This is the outer half of a running robot's left shin, 300 a year; it carries the ankle's drive and meets the inner half at z = 0, with three M4 screws at (-25, -36), (10.5, -150) and (10.5, -222) and a 5 mm dowel at (10.5, -186). From the knee axis, with x back, y up and z outward, it holds a 16 mm knee pin at (0, 0) between thigh cheeks that start at z = 12.5, a 12 mm pin at (15.3, -37) for a 10 mm thick rod centred on z = 0, and a 10 mm ankle pin at (0, -272) beside an 18 mm wide foot fork. The drive, 58 mm across with a 46 mm nose, lies at y = -86 with its shoulder at z = 9.5 and eight M3 threads on 52 mm; its rod leaves low in front. A clip for the drive's 5 mm lead sits on the outer face at (-25, -36), held by an M3 screw that enters 5 mm. The rods pull up to 7.8 kN at the knee and 5.8 kN at the ankle, and landings add 750 N.

Splitting the shin in the rod's plane lets a cutter reach every room from the parting face or from outside, so it is milled from 7075-T6.

The half is 31 mm thick at the calf, where it wraps the drive, and thins to 19 mm at the ankle. The drive sits against a ring 9.5 mm thick, with its screw heads sunk 3.5 mm, so 6 mm is clamped. Its drum has 0.5 mm of room.

At the knee a solid tongue 12 mm thick holds both pins, cut 5.5 mm deep where the rod swings. A lug on its front ends the knee's travel when the leg is straight.

At the ankle a 9 mm cheek takes a flanged bush. It carries half of 5.8 + 0.75 kN, or 3.3 kN, which is 47 MPa on a 10 × 7 mm bush. Between the joints the half is hollow, with a slot for the ankle's rod and a front wall of 3 mm or more, except just above the slot's opening: there the wall thins to 2 mm over the last 5 mm, as deep as the slot's 5.5 mm.

The part in FreeCAD (millimetres):

```python
"""Left outer shin."""

import math
import FreeCAD as App
import Part
from FreeCAD import Vector

OVERRUN = 1  # the stops of hip yaw, straight knee, ankle, shoulder pitch and shoulder yaw lie so far past the range
PITCH = {2: 0.4, 2.5: 0.45, 3: 0.5, 4: 0.7, 5: 0.8, 6: 1.0}
CORE = {2: 1.6, 2.5: 2.05, 3: 2.5, 4: 3.3, 5: 4.2, 6: 5.0}
CLEAR = {2: 2.4, 2.5: 2.9, 3: 3.4, 4: 4.5, 5: 5.5, 6: 6.6}
SINK = {2: 4.6, 2.5: 5.5, 3: 6.5, 4: 8, 5: 10, 6: 11}
LEAD = 0.5  # lead-in chamfer
BUSH_WALL = 1
PIVOT_SEAT_UNDER = 0.06
ANKLE = dict(d=58, nose=46, shoulder=-12, mount=(52, 8, 3, 12))  # mount: bolt circle, count, thread, length of screw
RING_FACE = -2.5  # face of the ring that a drive is screwed to
SHIN = 272
KNEE_HALF = 25
KNEE_CRANK = 40
LEVER_ANGLE = 22.5
TONGUE, TONGUE_R, TONGUE_LUG, SIDE_GAP = 12, 18, -23, 0.5  # the lug meets the thigh's front wall when the knee is straight
KNEE_ROD = dict(t=10, eye=12, pin=(12, 24))
KNEE_BARREL = 16
CALF_Y, CALF_R, SHIN_FRONT, SHIN_WALL, SHIN_ROOM = -86, 33, -34, 3, 15
ANKLE_R, ANKLE_HALF, CALF_HALF, SHIN_BEVEL, SHIN_TAPER_Y = 16, 19, 31, 4, -104
SHIN_SLANT_Y = (CALF_Y + 18, -12)  # it thins toward the knee between these
SHIN_BOSSES, SHIN_BOSS_X, SHIN_TOP_SCREW, SHIN_DOWEL = (-150, -186, -222), 10.5, (-25, -36), 1
SHIN_PIN, SHIN_PIN_DEPTH = (5, 12), 7  # the dowel between the halves
SLOT_Y, SLOT_Z, ANKLE_GAP_Y = -205, 5.5, -243
ANKLE_OUT = 12
ANKLE_CRANK = 22
ANKLE_ROD = dict(neck=(10, 35), step=14.5)
ANKLE_PIN = (10, 32)
ANKLE_BUSH = (18, 7)
FORK_HALF = 9
CLIP_FOOT = 1
CLIP_M = 3
CLIP_THREAD = 5.75


def sin(degrees):
    return math.sin(math.radians(degrees))


def cos(degrees):
    return math.cos(math.radians(degrees))


def circle_of(d, count, start=0, x=0, y=0):
    return [(x + d / 2 * cos(start + 360 * k / count), y + d / 2 * sin(start + 360 * k / count)) for k in range(count)]


def above(points, z):
    """Places of holes that are drilled downward from the height z."""
    return [App.Placement(Vector(x, y, z), App.Rotation()) for x, y in points]


def below(points, z):
    """Places of holes that are drilled upward from the height z."""
    return [App.Placement(Vector(x, y, z), App.Rotation(Vector(1, 0, 0), 180)) for x, y in points]


def drill(shape, places, d, depth):
    for place in places:
        tool = Part.makeCylinder(d / 2, depth, Vector(0, 0, -depth))
        shape = shape.cut(tool.transformed(place.toMatrix()))
    return shape


def tap(shape, places, m, depth):
    shape = drill(shape, places, m, depth)
    return drill(shape, places, CORE[m], depth + 2 * PITCH[m])


def counterbore(shape, places, m, sink, depth):
    shape = drill(shape, places, SINK[m], sink)
    return drill(shape, places, CLEAR[m], depth)


def lead_in(shape, places, d, size=LEAD):
    for place in places:
        tool = Part.makeCone(d / 2 - 0.2, d / 2 + size, size + 0.2, Vector(0, 0, -size - 0.2))
        shape = shape.cut(tool.transformed(place.toMatrix()))
    return shape


def seat(shape, places, d, depth):
    return lead_in(drill(shape, places, d, depth), places, d)


def slab(face, height):
    return face.extrude(Vector(0, 0, height))


def facet(shape, a, b, c):
    """Cuts away what lies beyond the plane through three points, toward +z."""
    a, b, c = Vector(*a), Vector(*b), Vector(*c)
    normal = (b - a).cross(c - a)
    if normal.z < 0:
        normal = normal * -1
    beyond = Part.makeBox(1000, 1000, 200, Vector(-500, -500, 0))
    place = App.Placement(a, App.Rotation(Vector(0, 0, 1), normal))
    return shape.cut(beyond.transformed(place.toMatrix()))


def belt(*circles):
    """The outline that runs anticlockwise round circles (x, y, r); a negative r is a hollow, and 0 a corner."""
    normals = [math.atan2(b[1] - a[1], b[0] - a[0]) - math.acos((a[2] - b[2]) / math.dist(a[:2], b[:2])) for a, b in zip(circles, circles[1:] + circles[:1])]

    def at(c, t):
        return Vector(c[0] + c[2] * math.cos(t), c[1] + c[2] * math.sin(t), 0)

    edges = []
    for k, c in enumerate(circles):
        start, end = normals[k - 1], normals[k]
        sweep = math.copysign((end - start) * math.copysign(1, c[2]) % math.tau, c[2])
        if c[2] and 1e-6 < abs(sweep) < math.tau - 1e-6:
            edges.append(Part.Arc(at(c, start), at(c, start + sweep / 2), at(c, end)).toShape())
        edges.append(Part.makeLine(at(c, end), at(circles[(k + 1) % len(circles)], end)))
    return Part.Face(Part.Wire(edges))


def pivot_seat(pin):
    return round(pin - PIVOT_SEAT_UNDER, 2)


def drive_seat(shape, size, at):
    """The bore and the counterbored holes by which a link holds the drive that lies at that place."""
    depth = RING_FACE - size["shoulder"]
    shape = drill(shape, [at * p for p in above([(0, 0)], RING_FACE)], size["nose"], depth)
    shape = lead_in(shape, [at * p for p in below([(0, 0)], size["shoulder"])], size["nose"])
    d, count, m = size["mount"][:3]
    holes = circle_of(d, count, 180 / count)
    return counterbore(shape, [at * p for p in above(holes, RING_FACE)], m, m + 0.5, depth)


ANKLE_DRIVE = App.Placement(Vector(0, CALF_Y, ANKLE_OUT - ANKLE_ROD["step"]), App.Rotation(Vector(0, 1, 0), 180))
LEVER = (KNEE_CRANK * sin(LEVER_ANGLE), -KNEE_CRANK * cos(LEVER_ANGLE))
SHIN_SCREWS = [SHIN_TOP_SCREW, *((SHIN_BOSS_X, y) for k, y in enumerate(SHIN_BOSSES) if k != SHIN_DOWEL)]
SHIN_DOWELS = [(SHIN_BOSS_X, SHIN_BOSSES[SHIN_DOWEL])]
SHIN_KINK, SHIN_HOLLOW = (-1, -195, 30), (76, -150, -59)  # circles of the outline


def shin_outline():
    return belt((SHIN_FRONT + 3, -12, 3), (SHIN_FRONT + 30, CALF_Y, 30), SHIN_KINK, (0, -SHIN, ANKLE_R), SHIN_HOLLOW, (0, CALF_Y, CALF_R))


def shin_half():
    """A shin half, thick at the calf, with the tongue and lever of the knee, the rooms for both rods and the fork of the ankle."""
    thick = CALF_HALF
    cheek, back = FORK_HALF + 2 * SIDE_GAP, SHIN_BOSS_X - 2
    half = slab(shin_outline(), thick)
    half = facet(half, (0, SHIN_TAPER_Y, thick), (10, SHIN_TAPER_Y, thick), (0, -SHIN, ANKLE_HALF))
    half = facet(half, (0, SHIN_SLANT_Y[0], thick), (10, SHIN_SLANT_Y[0], thick), (0, SHIN_SLANT_Y[1], KNEE_HALF - 1))
    half = facet(half, (CALF_R, CALF_Y, thick - 2 * SHIN_BEVEL), (CALF_R, CALF_Y + 10, thick - 2 * SHIN_BEVEL), (CALF_R - 18, CALF_Y, thick))
    half = facet(half, (SHIN_FRONT, CALF_Y, KNEE_HALF - 1), (-31, SLOT_Y, KNEE_HALF - SHIN_BEVEL - 1), (SHIN_FRONT + 14, CALF_Y, CALF_HALF))

    lug_x, lug_y = TONGUE_LUG, TONGUE_R - 3
    lug = (lug_x * cos(OVERRUN) - lug_y * sin(OVERRUN), lug_x * sin(OVERRUN) + lug_y * cos(OVERRUN), 3)
    tongue = belt((0, 0, TONGUE_R), lug, (SHIN_FRONT + 3, -12, 3), (0, CALF_Y, CALF_R - 0.5), (31, -57, -7), (*LEVER, 12.5))
    half = half.fuse(slab(tongue, TONGUE)).removeSplitter()

    bosses = [c for y in SHIN_BOSSES[::-1] for c in ((back, y - 11, 4.5), (SHIN_BOSS_X, y, -5.5), (back, y + 11, 4.5))][1:]
    room = belt((-24, CALF_Y - 40, 5), (*SHIN_KINK[:2], SHIN_KINK[2] - SHIN_WALL), (-14, ANKLE_GAP_Y + 9, 6), (-2, ANKLE_GAP_Y + 9, 6), *bosses)
    half = half.cut(slab(room, SHIN_ROOM))
    half = half.cut(Part.makeBox(80, ANKLE_GAP_Y + SHIN + 30, cheek, Vector(-40, -SHIN - 30, 0)))
    rod_front = -ANKLE_CRANK - ANKLE_ROD["neck"][0] / 2 - 0.6
    slot = belt((-40, ANKLE_GAP_Y - 1, 0), (-4, ANKLE_GAP_Y - 1, 0), (-4, SHIN_KINK[1], 0), (rod_front, SHIN_KINK[1], 0), (rod_front, SLOT_Y, 0), (-40, SLOT_Y, 0))
    half = half.cut(slab(slot, SLOT_Z))
    hub = KNEE_BARREL / 2 + 0.9
    rod_room = belt((hub, 30, 0), (hub, -6, 0), (*LEVER, KNEE_ROD["eye"] + 1.5), (50, -84, 0), (50, 30, 0))
    half = half.cut(slab(rod_room, KNEE_ROD["t"] / 2 + SIDE_GAP))

    half = drill(half, below([(0, 0)], 0), KNEE_BARREL, TONGUE)
    half = drill(half, below([LEVER], 0), pivot_seat(KNEE_ROD["pin"][0]), TONGUE - 1.5)
    half = seat(half, below([(0, -SHIN)], cheek), ANKLE_PIN[0] + 2 * BUSH_WALL, ANKLE_BUSH[1] - 0.5)
    return drill(half, below([(0, -SHIN)], cheek), 7, ANKLE_HALF)


def on_slant(x, y, a, b):
    """The place of a hole square to the face that runs through a and b, both (y, z)."""
    slope = (b[1] - a[1]) / (b[0] - a[0])
    return App.Placement(Vector(x, y, a[1] + slope * (y - a[0])), App.Rotation(Vector(1, 0, 0), math.degrees(math.atan(slope))))


SHIN_TOP = tuple(zip(SHIN_SLANT_Y, (CALF_HALF, KNEE_HALF - 1)))
CLIP_SEAT = on_slant(-25, -36, *SHIN_TOP)


def make_left_outer_shin():
    half = shin_half()
    half = drill(half, above([(0, CALF_Y)], CALF_HALF), ANKLE["d"] + 1, CALF_HALF - ANKLE_DRIVE.Base.z + ANKLE["shoulder"])
    half = drive_seat(half, ANKLE, ANKLE_DRIVE)
    half = drill(half, below(SHIN_DOWELS, 0), SHIN_PIN[0], SHIN_PIN_DEPTH)
    half = tap(half, below(SHIN_SCREWS, 0), 4, 10)
    half = tap(half, [CLIP_SEAT * p for p in above([(0, 0)], CLIP_FOOT)], CLIP_M, CLIP_FOOT + CLIP_THREAD)
    return half.removeSplitter()


result = make_left_outer_shin()
Part.show(result)
```
